Between a robot's elbow joint and its forearm tube, the arm has to turn a right angle, with wires running through. Let z be the elbow's axis and z 0 the joint's seam, with this part on the negative side. The joint, 112 mm across, offers an output disc 105.92 mm in diameter that enters 2 mm, with ten M4 screws on a 96.5 mm circle from 18° on and a 3 mm pin toward +x. The forearm tube runs along +x at z −62 and starts at x 74. It is 80 mm outside, bored to 74 mm for 27.5 mm, with a 5 mm cross pin at x 87 on the +z side. The elbow drives with up to 150 N m. The outside is seen and touched by people. Yearly need: 2,000.

A hollow that turns a corner cannot be left by a straight steel core, and a weldment would show its seams. I sand cast it in A356 round one core, which is broken out afterwards.

The body is a row of circles fanning round the corner, from 112 mm at the joint to 80 mm at the tube, so both neighbours run on without a step. The wall is 4.5 mm. At the joint it thickens into a ring 12 mm deep with an 84 mm opening; below the 2 mm register that leaves 10 mm for the M4 threads.

Toward the tube a spigot 73.9 mm across and 26.5 mm long takes the bond, and the reamed pin hole sets the tube's angle. The spigot is the weakest section: bored to 65 mm, it sees 150,000 / 15,900 = 9 MPa. Only the two ends are milled; paint covers the cast skin.

The model, in build123d:

```python
"""Forearm bend."""

import math
from dataclasses import dataclass
from functools import cache
from build123d import *

RECESS = 2  # a link's register for an output flange
LAP_PLAY = 0.1  # play of a spigot that is bonded into a bored tube
LEAD_IN = 0.4
DRAFT = 1
DOWEL_D = 3
DOWEL_L = 8
MARK_D, MARK_L = 1.5, 4  # zero marks at the seams
CORE = {2: 1.6, 2.5: 2.05, 3: 2.5, 4: 3.3, 5: 4.2, 6: 5, 8: 6.8, 10: 9, 12: 11}


class Large:
    """Sizes of the elbow joint. The bend uses only d, branch_l, flange_d, flange_circle and flange_m."""

    name = "Large"
    d, length, branch_z, branch_l, wall, blend = 112, 133, 76, 62, 2.6, 4
    ring_id, ring_t, cap_circle, cap_m, rib_r = 93, 3.5, 102, 3, 3.6
    # the bulkhead that the drive is screwed to
    bulkhead_d, bulkhead_top, mount_circle, mount_pin = 88.6, 28.5, 95.5, 13
    mount_angles = (22, 57, 90, 123, 158, 202, 237, 270, 303, 338)  # between the ribs and the bearing's notches
    # output flange and cable tube
    flange_d, flange_top, flange_circle, flange_m = 106, 6, 96.5, 4
    tube_d, tube_bore, steady_d, bundle_d = 18, 15, 23, 3.6  # 6703
    # crossed roller bearing
    bearing_d, bearing_top, race_d, race_top, seal_d, notch_angle = 104, 22.5, 76, 21.5, 84, 0
    # strain wave gear of size 25
    cup_d, boss_d, boss_z, boss_top, boss_circle, boss_n, boss_m = 63, 40, 10.5, 14, 30, 8, 6
    spline_d, spline_pilot, spline_z, spline_top, spline_circle, spline_n = 85, 67, 34.5, 44.5, 75, 12
    # motor and its case
    case_d, shield_top, case_top, case_floor, post_circle, post_m = 88, 52.5, 89.5, 5, 81.5, 3
    stator_d, rotor_d, rotor_bore, stack_z, stack_l, end_turn = 76, 48, 30, 57.5, 22, 4
    shaft_d, shaft_seal_d, ball_d, ball_w, ball_ring = 25, 32, 37, 7, 28.8  # 6805
    # brake, encoders and board
    brake_d, brake_l, brake_circle, magnet_l, disc_d = 63, 15, 56, 7.5, 49
    encoder_d, board_d, board_flat, board_notch, board_circle, board_hole = 46, 98, 43, 9.5, 80, 13


FLANGE_N = 10
FORE_TUBE_D = 80
FORE_SEAT_D = 74
FORE_LAP = 26.5
FORE_SCREW_Z = 13
FORE_PIN_D = 5
BEND_X, BEND_NECK, BEND_FULLNESS = 74, 8, 2.25  # a fullness of 2 is an ellipse
BEND_WALL, BEND_FLANGE = 4.5, 12
FORE_SPIGOT_D = FORE_SEAT_D - LAP_PLAY
UP = (Align.CENTER, Align.CENTER, Align.MIN)
DOWN = (Align.CENTER, Align.CENTER, Align.MAX)


def polar(r, angle):
    return r * math.cos(math.radians(angle)), r * math.sin(math.radians(angle))


def circle_of(d, n, start=0):
    return [polar(d / 2, start + 360 * k / n) for k in range(n)]


def lean(height, angle=DRAFT):
    return height * math.tan(math.radians(angle))


def top(z):
    return Plane.XY.offset(z)


def side(r, angle, z):
    """A plane that looks outward from the z axis; its x runs along that axis."""
    return Plane((*polar(r, angle), z), x_dir=(0, 0, 1), z_dir=(*polar(1, angle), 0))


def chamfered(corners):
    """The points of an outline whose corners (u, v, size) are chamfered."""
    points = []
    for k, (u, v, *size) in enumerate(corners):
        if not size:
            points.append((u, v))
        for other in (corners[k - 1], corners[(k + 1) % len(corners)]) if size else ():
            share = size[0] / math.dist((u, v), other[:2])
            points.append((u + (other[0] - u) * share, v + (other[1] - v) * share))
    return points


def section(corners):
    """Half section (radius, z) of a round piece."""
    with BuildSketch(Plane.XZ) as sketch:
        with BuildLine():
            Polyline(*chamfered(corners), close=True)
        make_face()
    return sketch.sketch


@dataclass
class Holes:
    """Like holes in a face. Tapped ones have their major diameter d over the length of the thread."""

    face: Plane
    at: list
    d: float
    depth: float
    thread: float = 0
    reamed: bool = False
    counterbore: tuple = ()  # diameter, depth
    sink: float = 0  # diameter of a 90 degree countersink

    def places(self, lift=0):
        """Where the screws' heads bear."""
        seat = self.counterbore[1] if self.counterbore else 0
        return [self.face.location * Pos(x, y, lift - seat) for x, y in self.at]

    def cutter(self):
        r = (CORE[self.d] if self.thread else self.d) / 2
        with BuildPart() as tool:
            if self.reamed:
                Cylinder(r, self.depth, align=DOWN)
            r, depth = (r - 0.1, self.depth + 0.6) if self.reamed else (r, self.depth)
            revolve(section([(0, 0), (r, 0), (r, -depth), (0, -depth - lean(r, 31))]), Axis.Z)
            if self.thread:
                Cylinder(self.d / 2, self.thread, align=DOWN)
            if self.counterbore:
                Cylinder(self.counterbore[0] / 2, self.counterbore[1], align=DOWN)
            if self.sink:
                Cone(0, self.sink / 2, self.sink / 2, align=DOWN)
        return tool.part


def drill(*patterns):
    for holes in patterns:
        cutter = holes.cutter()
        with Locations(*[holes.face.location * Pos(x, y) for x, y in holes.at]):
            add(cutter, mode=Mode.SUBTRACT)


def tapped_through(face, at, m, thickness):
    return Holes(face, at, m, thickness + 0.3, thread=thickness)


def mark_points(d):
    return circle_of(d + 0.4, 2, 90)


def zero_marks(face, d):
    with Locations(*[face.location * Pos(x, y) for x, y in mark_points(d)]):
        Cylinder(MARK_D / 2, MARK_L, align=DOWN, mode=Mode.SUBTRACT)


def flange_points(j):
    return circle_of(j.flange_circle, FLANGE_N, 180 / FLANGE_N)


def dowel_hole(j, face, depth):
    return Holes(face, [(j.flange_circle / 2, 0)], DOWEL_D, depth, reamed=True)


def port_holes(j, face, through=0):
    """Threads and dowel hole in the face of a link that takes an output flange."""
    seat, m = face.offset(-RECESS), j.flange_m
    screws = tapped_through(seat, flange_points(j), m, through) if through else Holes(seat, flange_points(j), m, 15, thread=4 * m - 3)
    return screws, dowel_hole(j, seat, DOWEL_L / 2 + 0.5)


def cut_port(j, face, through=0):
    r = j.flange_d / 2
    with BuildPart(mode=Mode.PRIVATE) as register:
        revolve(section([(0, 0), (r + LEAD_IN, 0), (r, -LEAD_IN), (r, -RECESS), (0, -RECESS)]), Axis.Z)
    with Locations(face):
        add(register.part, mode=Mode.SUBTRACT)
    drill(*port_holes(j, face, through))
    zero_marks(face, j.d)


FORE_Z = -Large.branch_l
BEND_END = side(BEND_X, 0, FORE_Z)
BEND_MOUTH_D, BEND_BORE = 84, 65


@cache
def bend_body(wall=0):
    """Circles that fan out between a quarter ellipse inside and a fuller curve outside, from the elbow's diameter to the tube's."""
    sections = []
    for angle in range(0, 91, 15):
        c, s = (abs(v) for v in polar(1, angle))
        full = (c ** BEND_FULLNESS + s ** BEND_FULLNESS) ** (-1 / BEND_FULLNESS)
        inner, outer = (Vector(BEND_X - (BEND_X - way * Large.d / 2) * c * k, 0, -BEND_NECK + (FORE_Z + way * FORE_TUBE_D / 2 + BEND_NECK) * s * k) for way, k in ((1, 1), (-1, full)))
        across = inner - outer
        with BuildSketch(Plane((inner + outer) / 2, x_dir=across, z_dir=across.cross(Vector(0, 1, 0)))) as sketch:
            Circle(across.length / 2 - wall)
        sections.append(sketch.sketch)
    with BuildPart() as body:
        loft(sections)
    return body.part


def bend_skin(stock=0):
    with BuildPart() as skin:
        add(bend_body())
        with Locations((0, 0, -BEND_NECK)):
            Cylinder(Large.d / 2, BEND_NECK + stock, align=UP)
        with Locations(BEND_END):
            Cylinder(FORE_SPIGOT_D / 2 + stock, FORE_LAP + stock, align=UP)
            if stock:
                Cylinder(FORE_TUBE_D / 2, stock, align=UP)
    return skin.part


def bend_room(past=1):
    with BuildPart() as room:
        add(bend_body(BEND_WALL))
        split(bisect_by=top(-BEND_FLANGE), keep=Keep.BOTTOM)
        split(bisect_by=BEND_END.offset(-4), keep=Keep.BOTTOM)
        with Locations((0, 0, past)):
            Cylinder(BEND_MOUTH_D / 2, BEND_FLANGE + past + 1, align=DOWN)
        with Locations(BEND_END.offset(-6)):
            Cylinder(BEND_BORE / 2, FORE_LAP + past + 6, align=UP)
    return room.part


def cross_pin_hole(frame=Location(), d=FORE_TUBE_D):
    """The pin clocks the tube to the bend; it lies flush, on the +z side, toward the joint"""
    return Holes(Plane(frame * side(d / 2, 0, FORE_SCREW_Z).location), [(0, 0)], FORE_PIN_D, 5.5, reamed=True)


def lift(z):
    return Pos(0, 0, z)


with BuildPart() as part:
    add(bend_skin())
    chamfer(part.edges().filter_by(GeomType.CIRCLE).sort_by(Axis.X)[-1], 1)
    add(bend_room(), mode=Mode.SUBTRACT)
    cut_port(Large, top(0), BEND_FLANGE - RECESS)
    drill(cross_pin_hole(BEND_END.location, FORE_SPIGOT_D))

result = part.part
```
